The tail bearing of a 23,000 rpm motor, a 608 (22 mm outside, 7 wide), sits in a nylon housing that swells in damp air and warms in use. This part fills the space between them: the seat is 24 mm across and 12 deep, the bearing's lower face stands 1.5 mm above the seat's floor, and a commutator turns 13.5 mm above it. It must keep the bearing centred, because the rotor runs with only 0.5 mm of air gap, let the shaft grow lengthwise, and stay on the bearing while the housing is closed over it.

A bearing pressed straight into nylon comes loose when the nylon swells. Rubber under squeeze follows the seat and also damps the rotor. I mould the cup in NBR, which stands bearing grease.

Its wall is 1.15 mm free and has 1 mm of room, so it is squeezed by 13% all round. A thicker wall would be softer and let the rotor wander toward the field.

The floor is 1 mm thick, which leaves 0.5 mm under the bearing for the shaft to grow. A 16 mm hole through it keeps rubber off the turning inner ring. At the open end a lip reaches about 0.5 mm over the outer ring and holds the cup on during assembly. The lip flares outward, so the bearing pushes in easily and the rubber strips off the mould's core. A 0.5 mm chamfer at the closed end leads the cup into its seat.

CAD program (CadQuery, mm):

```python
"""Bearing cup. Drawn free. Its lip keeps it on the ring; squeezed by the housing, it holds the ring when the nylon swells, and damps the rotor"""

from math import radians, tan
import cadquery as cq

TAIL_D = 22
TAIL_W = 7
TAIL_Z = -99
TAIL_SEAT, TAIL_FLOOR, CUP_FLOOR, CUP_LIP, CUP_SQUEEZE = TAIL_D + 2, TAIL_Z - 1.5, 1, 0.5, 0.15  # rubber cup round the tail bearing


def slope(angle):
    return tan(radians(angle))


ring_top = TAIL_Z + TAIL_W - TAIL_FLOOR
cup_top = ring_top + CUP_FLOOR
cup_r = (TAIL_SEAT + CUP_SQUEEZE) / 2
ring_r = (TAIL_D - CUP_SQUEEZE) / 2
lip_r = TAIL_D / 2 - CUP_LIP

# half section, x is the radius and y the height
cup = (
    cq.Workplane("XZ")
    .polyline([
        (16 / 2, 0),
        (cup_r - 0.5, 0),
        (cup_r, 0.5),
        (cup_r, cup_top),
        (lip_r + CUP_FLOOR * slope(20), cup_top),
        (lip_r, ring_top),
        (ring_r, ring_top),
        (ring_r, CUP_FLOOR),
        (16 / 2, CUP_FLOOR),
    ])
    .close()
    .revolve(360, (0, 0), (0, 1))
)

result = cup
```
